Joins the X slide of a marking machine to the Y slide below, and sets them square.
- Datum: underside, on the stylus line; x right, y back.
- Above: X guide block, 34 mm deep, centred at (-25, 4.5), behind a 5 mm spacer and a 3 mm plate; four M4 on 26 x 26.
- Below: Y rail, 15 wide and 110 long, centred at (0, 3), M4 at y = -27 and 33. Its block runs 4.5 mm below the plate.
- Y end stops: M4 at x = 12, y = -49 and 50.
- Size 17 motor on top at (-27, -34.5). M8 idler stud at (-27, 50), adjustable 2 mm each way.
- Home sensor: M3 at x = -42.25, y = 33 and 42. Lead post: M3 at (8, -42.5).
- The stylus pushes up with 124 N. A stroke that finds no work lands on its buffer and pulls down with some 400 N.
- 600 a year.

Squareness is the difficult part, because a skewed Y axis slants every character. Screws in clearance holes can't set it. So the plate carries two 4 mm dowel holes, 36 mm apart, behind the X block, and two 3 mm ones, 60 mm apart, beside the Y rail. All four are reamed in one jig, and block and rail are pushed against their dowels before tightening.

The plate is 3 mm S235, laser-cut flat, 68 x 117.5 mm, tapped and zinc plated. The stylus line is 12 mm from the nearer row of block screws. The 42 mm depth of the stack, less two 4.5 mm screw holes, leaves 33 x 3² / 6 = 49.5 mm³. The 400 N blow is the worst load: 400 x 12 / 49.5 gives 97 MPa against a yield of 235 MPa, so 3 mm is enough.

The block's screws enter from below, one row of them right beside the rail. Low button heads leave 0.7 mm to the rail and pass above the Y block.

The idler has a slot to tension its belt. Two 4 mm holes near the right edge take cable ties.

The part in build123d (millimetres):

```python
"""Carriage plate. Origin on the underside, over the line of the stylus."""

from build123d import *

SHEET = 3
CORNER_R = 1.5
CLEAR = {3: 3.4, 4: 4.5, 8: 8.5}
RAIL_W = 15
RAIL_PITCH = 60
BLOCK_W = 34
BLOCK_L = 57
BLOCK_PITCH = 26
X_RAIL_Y = 4.5
Y_RAIL_Y = 3
Y_RAIL_HOLES = (-RAIL_PITCH / 2, RAIL_PITCH / 2)
STOP_D = 7
STOP_SIDE = 12
Y_MIN = -17
Y_MAX = 18
MOTOR_PITCH = 31
MOTOR_PILOT = 22
BELT_BACK = 0.65
PULLEY_D = 12.2
BELT_SIDE = 27
Y_MOTOR_Y, Y_IDLER_Y, IDLER_ADJUST = -34.5, 50, 4
CARRIAGE_LEFT, CARRIAGE_RIGHT, CARRIAGE_FRONT, CARRIAGE_REAR = -50, 18, -55.5, 62
X_BLOCK_X = -25
BLOCK_DOWEL_D = 4
BLOCK_DOWEL_PITCH = 36
RAIL_DOWEL_D = 3
BLOCK_DOWEL_Y = (BLOCK_W + BLOCK_DOWEL_D) / 2
BELT_TAB = BELT_SIDE + PULLEY_D / 2 + BELT_BACK
Y_STOPS = (Y_MIN - (BLOCK_L + STOP_D) / 2, Y_MAX + (BLOCK_L + STOP_D) / 2)
SENSOR_W = 8
SENSOR_HOLES = (11, 20)
SENSOR_GAP = 1.5
SENSOR_X, SENSOR_Y = -(BELT_TAB + SHEET + SENSOR_GAP + SENSOR_W / 2), Y_MAX + 4
STRAP_HOLE = 4
STRAP_INSET = 5.5
SENSOR_STRAP_YS = (-18, 41)
CLAMP_ARM = 8
CARRIAGE_CLAMP = (8, Y_MOTOR_Y - CLAMP_ARM)


def square(pitch_x, pitch_y=None, x=0, y=0):
    return [(x + i * pitch_x / 2, y + j * (pitch_y or pitch_x) / 2) for j in (-1, 1) for i in (-1, 1)]


def carriage_threads():
    return [*[(4, 0, Y_RAIL_Y + y) for y in Y_RAIL_HOLES], *[(4, STOP_SIDE, y) for y in Y_STOPS], *[(3, SENSOR_X, SENSOR_Y + y) for y in SENSOR_HOLES], (3, *CARRIAGE_CLAMP)]


def block_dowels():
    return [(X_BLOCK_X + side * BLOCK_DOWEL_PITCH / 2, X_RAIL_Y + BLOCK_DOWEL_Y) for side in (-1, 1)]


def rail_dowels():
    return [((RAIL_W + RAIL_DOWEL_D) / 2, Y_RAIL_Y + y) for y in Y_RAIL_HOLES]


def carriage_dowels():
    """Size, x and y of the reamed holes in the carriage plate."""
    return [*[(BLOCK_DOWEL_D, *p) for p in block_dowels()], *[(RAIL_DOWEL_D, *p) for p in rail_dowels()]]


with BuildPart() as plate:
    with BuildSketch():
        with Locations((CARRIAGE_LEFT, CARRIAGE_FRONT)):
            RectangleRounded(CARRIAGE_RIGHT - CARRIAGE_LEFT, CARRIAGE_REAR - CARRIAGE_FRONT, 2 * CORNER_R, align=(Align.MIN, Align.MIN))
        with Locations((-BELT_SIDE, Y_MOTOR_Y)):  # NEMA 17
            Circle(MOTOR_PILOT / 2 + 0.25, mode=Mode.SUBTRACT)
            with GridLocations(MOTOR_PITCH, MOTOR_PITCH, 2, 2):
                Circle(CLEAR[3] / 2, mode=Mode.SUBTRACT)
        with Locations((-BELT_SIDE, Y_IDLER_Y)):
            SlotCenterToCenter(IDLER_ADJUST, CLEAR[8], rotation=90, mode=Mode.SUBTRACT)
        with Locations(*square(BLOCK_PITCH, x=X_BLOCK_X, y=X_RAIL_Y)):
            Circle(CLEAR[4] / 2, mode=Mode.SUBTRACT)
        with Locations(*[(CARRIAGE_RIGHT - STRAP_INSET, y) for y in SENSOR_STRAP_YS]):
            Circle(STRAP_HOLE / 2, mode=Mode.SUBTRACT)
        for size, x, y in carriage_threads() + carriage_dowels():
            with Locations((x, y)):
                Circle(size / 2, mode=Mode.SUBTRACT)
    extrude(amount=SHEET)

result = plate.part
```
